Every arm of the drone ends in a position light. Please design its green cover, 400 a year.

The arm's end fitting is round, 80 mm outside with a 75.2 mm bore, 35 mm deep. On every second arm it is mounted upside down; what follows describes one the right way up. Measure from its end face. Two M3 screws come in through its sides, level with the axis, 23 mm from that face, and reach 2.6 mm into the bore. Like our other screws into metal, they are set with thread locker. The fitting has an open notch underneath, from 6 to 24 mm in, which your part should close against rain. On top, from 7 to 37 mm in and 38 mm wide, cables rise out of the bore and must stay free.

Inside goes an LED board, 60 mm across and 1.6 mm thick, with two 3.2 mm holes 44 mm apart, shining outward. Expect knocks in the van, sun and rain.

It must pass light and survive knocks, so it is polycarbonate, tinted green. Sun yellows the plain grade and makes it brittle, so order a UV-stabilised one. At 400 a year a simple mould pays. Its halves part at the flange, and the front wall is 2.5 mm thick, the barrel about 3.5 mm. Faces along the pull have 1° of draft or more, but the outside of the spigot and tongue has only 0.5° and the bosses' holes 0.7°, so the mould is polished there along the pull.

A flange of 83 mm covers the fitting's end. The 75 mm spigot is 5 mm long on top, which leaves the cables free. Its lower half runs on as a 29 mm tongue, 5 mm past the notch, and shuts it from inside. A gap of 0.15 to 0.3 mm stays round it, so it sheds rain but does not seal: on the upside-down arms some water seeps in, and runs through the cables' opening into the housing below, where the motor controller is potted and weep holes let the water out. The tongue's edges stand 9 mm above the axis, so it also takes the two side screws, in 3.2 mm holes. Liquid thread locker cracks polycarbonate, so these two need a dry nylon patch instead. The holes lie across the mould's pull and are drilled afterwards.

Outside there is a 34 mm raised lens, grip ribs and a hollow tab below. Two bosses, 44 mm apart, hold the board 8.5 mm behind the front wall.

The part in CadQuery (millimetres):

```python
"""Lamp cap. z = 0 is the fitting's end face, z points outward and y up.

SADDLE_OUT (that face) and LAMP_SCREW_X (the side screws) are measured from the motor's axis.
"""

import math
import cadquery as cq

ARM_D = 75
ARM_PLAY = 0.2
CLAMP_BORE = ARM_D + ARM_PLAY
SADDLE_OUT = 90
LAMP_SCREW_X = 67
PIN_HOLE = 3.2
LAMP_D, LAMP_BODY_D, LAMP_BORE, LAMP_WALL, LAMP_BARREL, LAMP_FACE, LAMP_FACE_D = 83, 77.5, 70.6, 2.5, 22, 33, 64
LENS_D, LENS_H, LAMP_TAB, LAMP_TAB_R = 34, 5, (34, 14), 57
LAMP_SPIGOT, TONGUE_W, TONGUE_L = 5, 18, 29
LED_BOARD_Z = 22
LED_SCREW_X = 22


def section(points):
    """The half section, of (radius, z), of a round piece."""
    return cq.Workplane("XZ").polyline(points).close()


LAMP_DRAFT = 1
LAMP_PIN_Z = LAMP_SCREW_X - SADDLE_OUT


def lamp_moulding():
    slope = math.tan(math.radians(LAMP_DRAFT))
    spigot, bore, body, inside = CLAMP_BORE / 2 - 0.1, LAMP_BORE / 2, LAMP_BODY_D / 2, LAMP_FACE - LAMP_WALL
    shell = [(0, LAMP_FACE + LENS_H - 2), (LENS_D / 2 - 7, LAMP_FACE + LENS_H - 2), (LENS_D / 2 - 5, LAMP_FACE + LENS_H), (LENS_D / 2 - 1, LAMP_FACE + LENS_H), (LENS_D / 2, LAMP_FACE),
             (LAMP_FACE_D / 2, LAMP_FACE), (body - slope * LAMP_BARREL, LAMP_BARREL), (body, 3), (LAMP_D / 2 - 0.1, 3), (LAMP_D / 2, 0), (spigot, 0), (spigot - slope * TONGUE_L / 2, -TONGUE_L),
             (bore + slope * TONGUE_L, -TONGUE_L), (bore - slope * LAMP_BARREL, LAMP_BARREL), (LAMP_FACE_D / 2 - 1.7, inside), (LENS_D / 2 - 2.5, inside), (LENS_D / 2 - 3.5, inside + 3), (0, inside + 3)]
    cap = section(shell).revolve(360, (0, 0, 0), (0, 1, 0))

    # half of the spigot stays long: it takes the screws, and shuts the fitting's notch against rain
    cap = cap.cut(
        cq.Workplane("XY", origin=(0, TONGUE_W / 2 + 20, -TONGUE_L))
        .rect(100, 40)
        .extrude(TONGUE_L - LAMP_SPIGOT, taper=LAMP_DRAFT)
    )

    # grip ribs
    cap = cap.union(
        cq.Workplane("XY", origin=(0, 0, 3))
        .polarArray(body + 0.4, -30, 240, 9)
        .rect(4, 3.2)
        .extrude(LAMP_BARREL - 4, taper=LAMP_DRAFT)
    )

    # the hollow tab below
    tab_centre = (0, -(LAMP_TAB_R + 30) / 2)
    tab = (
        cq.Sketch()
        .push([tab_centre])
        .rect(LAMP_TAB[0], LAMP_TAB_R - 30)
        .reset()
        .vertices()
        .fillet(5)
        .reset()
        .circle(bore + 1, mode="s")
    )
    hollow = (
        cq.Sketch()
        .push([tab_centre])
        .rect(LAMP_TAB[0] - 2 * LAMP_WALL, LAMP_TAB_R - 30 - 2 * LAMP_WALL)
        .reset()
        .vertices()
        .fillet(2.5)
        .reset()
        .circle(body - 0.5, mode="s")
    )
    cap = cap.union(cq.Workplane("XY").placeSketch(tab).extrude(LAMP_TAB[1], taper=LAMP_DRAFT))
    cap = cap.cut(cq.Workplane("XY").placeSketch(hollow).extrude(LAMP_TAB[1] - LAMP_WALL, taper=LAMP_DRAFT))

    for s in (1, -1):
        foot = cq.Vector(s * LED_SCREW_X, 0, LED_BOARD_Z)
        cap = cap.union(cq.Workplane(obj=cq.Solid.makeCone(3, 3.2, inside - LED_BOARD_Z, foot)))
        cap = cap.cut(cq.Workplane(obj=cq.Solid.makeCone(1.2, 1.1, inside - LED_BOARD_Z, foot)))
    return cap


moulding = lamp_moulding()
pin = cq.Workplane("YZ", origin=(0, 0, LAMP_PIN_Z)).circle(PIN_HOLE / 2).extrude(LAMP_D / 2, both=True)

result = moulding.cut(pin)
```
